A guide link under the roof of a robot's cabinet keeps a swinging door parallel. Its fixed pivot has to be set at assembly, until the door hangs true, and must then never shift.
- Roof: aluminium, 5 mm thick, with a 17 mm hole, and M4 threads 13 mm to either side of it along the robot. It is reached from above.
- Link: hangs below the roof on a bush of 8 mm bore and 5.5 mm length, whose upper end lies 3.25 mm below the roof's underside, and has to be removable.
- The doorway's header, over which the link swings, lies 12 mm below the roof's underside.
- Adjustment: 1.5 mm every way.
- Load: 1.2 kN sideways at the link, when someone leans on the door's outer edge.
- 400 a year, indoors.

Dropped in from above, the stud needs a flange on the roof and a journal below it. Both are turned in one piece from C45 and blackened.

The 14 mm collar has 1.5 mm of room all round in the 17 mm hole, and the flange's two screw holes are 7 mm for M4, so the stud shifts as far as asked. Thick 12 mm washers go under the screws' heads, which are hardly wider than these holes. Screws alone could slip under 1.2 kN. The flange, 40 mm wide and 4 mm thick, therefore has two further 5 mm holes, drilled together with the roof once the door is set. Pins there carry 600 N each, a shear of 31 MPa.

The 8 mm journal is 5.7 mm long, 0.2 more than the bush. At its root the load bends it with 1,200 x 2.85 = 3.4 N m, or 68 MPa. A 6 mm groove takes a clip that holds the link. The tip ends 10.8 mm below the roof, 1.2 mm higher than the header's top.

CAD program (CadQuery, mm):

```python
"""Roof stud. Goes down through the roof into the guide link; two screws clamp its flange once the leaf hangs parallel, and two pins then keep it there. Drawn upside down: z runs down from the roof's underside."""

import cadquery as cq

SIDES = (-1, 1)  # to either side of the middle
LEAD_IN = 0.5
CAP_Z, ROOF_T = 1190, 5
DOOR_H = 870
DOOR_Z = 753
DOOR_LAP = 10
CORE_H = DOOR_H - 2 * DOOR_LAP
PIN_D = 8
JOURNAL_L = 5.7
STUD_COLLAR = 14
STUD_END = 1.2
STUD_FLANGE, STUD_FLANGE_T, STUD_SCREW_X, STUD_SHIFT = 40, 4, 13, 1.5  # the roof's stud shifts this far each way, to set the leaf parallel
STUD_PIN_D = 5
STUD_PIN_Y = 15
STUD_CLIP = (6, 12, 0.7)  # DIN 6799: groove, outside, thickness
CORE_TOP = DOOR_Z + CORE_H / 2
COLLAR_T = (CAP_Z - CORE_TOP - JOURNAL_L) / 2


def stud(foot):
    """A clip keeps the guide link on its journal; foot is the half section below the collar."""
    c, r, collar = 0.3, PIN_D / 2, STUD_COLLAR / 2
    groove, top, slot = STUD_CLIP[0] / 2, COLLAR_T + JOURNAL_L, STUD_CLIP[2] + 0.05
    end = top + slot + STUD_END
    return (
        cq.Workplane("XZ")
        .polyline([*foot, (collar, COLLAR_T), (r, COLLAR_T), (r, top), (groove, top), (groove, top + slot), (r, top + slot), (r, end - c), (r - c, end), (0, end)])
        .close()
        .revolve(360, (0, 0), (0, 1))
    )


r, back = STUD_FLANGE / 2, -ROOF_T - STUD_FLANGE_T
pivot = (
    stud([(0, back), (r, back), (r, -ROOF_T - LEAD_IN), (r - LEAD_IN, -ROOF_T), (STUD_COLLAR / 2, -ROOF_T)])
    .copyWorkplane(cq.Workplane("XY", origin=(0, 0, -ROOF_T)))
    .pushPoints([(s * STUD_SCREW_X, 0) for s in SIDES])
    .hole(4 + 2 * STUD_SHIFT, STUD_FLANGE_T)
    .pushPoints([(0, s * STUD_PIN_Y) for s in SIDES])
    .hole(STUD_PIN_D, STUD_FLANGE_T)
)

result = pivot
```
